- A coarse screen that keeps hair and grit out of the pleated paper filter of a robot vacuum cleaner.
- It lies against the flat underside of the plastic filter frame. Datum: the middle of that frame's openings.
- Openings: three, each 47 mm in x by 31 in y, centred at y −33, 0 and 33, with bars of 2 mm between them.
- A foam gasket, 2 mm thick, surrounds it on the same face. Its inner edge runs at y ±52 and at x −29.4 and 38.6, and must seal on the bare frame.
- About 3.4 litres of air a second pass upward through it, with dust and fluff.
- Numbers: 100,000 a year.

The screen must cover all three openings and stay off the gasket's seat. One sheet of 54 by 102.6 mm does both. It laps the frame by 3.5 mm along the long sides and 2.8 at the ends, enough for a line of adhesive, and stays 0.7 mm inside the gasket.

I use nylon gauze 0.3 mm thick. It doesn't rot, and it lies well within the gasket's 2 mm, so it can't hold the seal open. The openings total 3 × 47 × 31 = 4,370 mm², so air passes at only 0.8 m/s and the gauze costs little suction. The frame's bars support it against the flow.

Die cutting from the roll suits a flat piece like this and needs only a cheap steel-rule tool. The corners have a radius of 4 mm, so that they don't lift or fray.

The model, in CadQuery:

```python
"""Filter mesh. Washable nylon gauze under the frame: it keeps hair and grit out of the pleats."""

import cadquery as cq

FILTER_SIZE = (50, 102)
MESH_THICK = 0.3

MESH = (FILTER_SIZE[0] + 4, FILTER_SIZE[1] + 0.6)

result = (
    cq.Workplane("XY")
    .rect(*MESH)
    .extrude(MESH_THICK)
    .edges("|Z")
    .fillet(4)
)
```
